- Job: insulate one long side of a coil from its steel tooth, and from the next coil in the same slot, which may belong to another phase.
- Datum: the motor's axis, with the tooth pointing outward.
- Tooth: 4 mm wide, flanks from radius 14.3 to 24 mm, root radius 0.5 mm. Twelve teeth, 30° apart; stack 52 mm long.
- End insulators carry the turns 2.5 mm beyond each end of the stack.
- The coil is wound with the slot open, and must fill it to about 0.3 mm from the slot's middle line.
- Voltage: 200 V three-phase.
- Surroundings: hot winding, later soaked in epoxy; frame at 90 °C.
- Each motor has 24 coil sides: 1.2 million a year.

Every tenth of a millimetre here is lost to copper, so the liner is film and not a moulding: polyester 0.2 mm thick, faced with aramid paper. The inserting machine cuts and creases it.

It starts with a 1.4 mm flap under the tooth's tip, runs up the flank and out along the yoke. The last flap stays open while the coil is wound, then folds back over it and ends close to the first flap. Each coil side brings its own flap, so two layers part the phases, and they fit in the 0.3 mm left on each side of the slot's middle.

The liner is 56 mm long and stands 2 mm out of the stack at each end. That covers the steel's sharp edge and still stays below the turns at 2.5 mm. Turned end for end, the same piece fits the tooth's other flank.

The model, in CadQuery:

```python
"""Slot liner. One to each side of a coil. Its long flap is folded over after winding, so that two layers part the phases in a slot."""

import math
import cadquery as cq

TEETH, SHEETS, SHEET_T = 12, 104, 0.5
STACK = SHEETS * SHEET_T
TOOTH_WIDE = 4
TOOTH_NECK = 14.3
TOOTH_ROOT = 24
SLOT_R = 0.5
HALF_PITCH = 180 / TEETH
LINER_T, LINER_OVER, LINER_FLAP, LINER_LAP = 0.2, 2, 1.4, 0.4
COIL_GAP = 0.3


def slope(angle):
    return math.tan(math.radians(angle))


def outline(corners):
    """A sketch through corners (x, y); a third number rounds that corner."""
    points = [corner[:2] for corner in corners]
    sketch = cq.Sketch().polygon(points + points[:1])
    for x, y, radius in (corner for corner in corners if len(corner) == 3):
        sketch = sketch.reset().vertices(cq.selectors.NearestToPointSelector((x, y, 0))).fillet(radius)
    return sketch.reset()


def coil_build(radius):
    """How thick the winding lies on a tooth's flank at that distance from the axis."""
    return radius * slope(HALF_PITCH) - COIL_GAP - TOOTH_WIDE / 2 - LINER_T


def liner_face(inset):
    """Round one side of a coil whose tooth points along x, moved in by inset: under the tip, up the flank, along the yoke, and back over the coil."""
    flank, root, bend, end = TOOTH_WIDE / 2 + inset, TOOTH_ROOT - inset, SLOT_R - inset, TOOTH_NECK + LINER_LAP
    over = flank + 2 * (LINER_T - inset)
    return [(TOOTH_NECK + inset, TOOTH_WIDE / 2 + LINER_FLAP), (TOOTH_NECK + inset, flank, bend), (root, flank, bend), (root, over + coil_build(root), bend), (end, over + coil_build(end))]


liner = (
    cq.Workplane("XY")
    .placeSketch(outline(liner_face(0) + liner_face(LINER_T)[::-1]))
    .extrude(STACK + 2 * LINER_OVER)
)

result = liner
```
